Carbon dioxide leaves a blower and must reach a cooler standing beside it on the same deck. Take the blower's outlet as datum. The cooler's inlet is 900 mm ahead and 460 mm to the side, at the same height, and both connections point along the 900 mm direction. Both are weld ends for 76.1 mm pipe. The gas flows at 0.5 kg/s and 30 bar, and we allow for 400 °C. One pipe is needed a year. A leak would let active gas into the hall.

The fewer joints, the fewer places to leak, so I bend one tube and weld only its two ends. Elbows would add welds in the middle.

The path is a loop: 300 mm straight out of the blower, 1000 mm up, across, 1000 mm down, and 300 mm straight into the cooler. All four bends turn through 90° at 200 mm radius, so one former does them all. At each end 100 mm of straight tube remains for lining up and welding.

The tube is S355, 76.1 × 6 mm. At 30 bar its wall sees 3 × 76.1 / 12 = 19 MPa, which leaves plenty for thinning in the bends and for the strength that steel loses when hot. Through the 64 mm bore the gas moves at about 6.6 m/s even at 400 °C. The outside has heat-resisting paint. Left bare, it would burn anyone who touched it from the deck, so once welded in it is lagged with 80 mm of mineral wool under sheet metal.

The loop is there for the pipe's own growth. From 20 to 400 °C it grows by 0.0000135 × 380 × 1011 = 5.2 mm between its ends, while both machines stay bolted to a cool deck. Held rigidly, a short flat offset from one to the other would be stressed to about 1000 MPa, nearly three times the steel's yield, and a weld could crack and leak. The loop's two tall legs give way instead, which keeps the stress from growth below 100 MPa, and it is still one tube with two welds.

The model, in CadQuery:

```python
"""Cooler inlet pipe."""

from math import tan
import cadquery as cq

BRANCH_D = 76.1
BRANCH_WALL = 6


def bent(d, wall, corners, radius):
    """A tube through these corners, bent to one radius."""
    corners = [cq.Vector(*c) for c in corners]
    ways = [(b - a).normalized() for a, b in zip(corners, corners[1:])]
    edges = []
    here = corners[0]
    for corner, before, after in zip(corners[1:], ways, ways[1:]):
        back = radius * tan(before.getAngle(after) / 2)
        start = corner - before * back
        edges.append(cq.Edge.makeLine(here, start))
        here = corner + after * back
        edges.append(cq.Edge.makeTangentArc(start, before, here))
    edges.append(cq.Edge.makeLine(here, corners[-1]))
    path = cq.Wire.assembleEdges(edges)
    return (
        cq.Workplane(cq.Plane(origin=corners[0], normal=ways[0]))
        .circle(d / 2)
        .circle(d / 2 - wall)
        .sweep(path)
    )


COOLER_AT = (-1870, -2350)
PIPE_RUN = [  # a loop, whose tall legs give way as the hot pipe grows
    (-2330, -760, 550), (-2330, -1060, 550), (-2330, -1060, 1550),
    (COOLER_AT[0], -1360, 1550), (COOLER_AT[0], -1360, 550), (COOLER_AT[0], COOLER_AT[1] + 690, 550)]


def make_cooler_inlet_pipe():
    x0, y0, z0 = PIPE_RUN[0]
    corners = [(x - x0, y - y0, z - z0) for x, y, z in PIPE_RUN]
    return bent(BRANCH_D, BRANCH_WALL, corners, 200)  # in heat-resisting paint; lagged 80 thick once welded in


result = make_cooler_inlet_pipe()
```
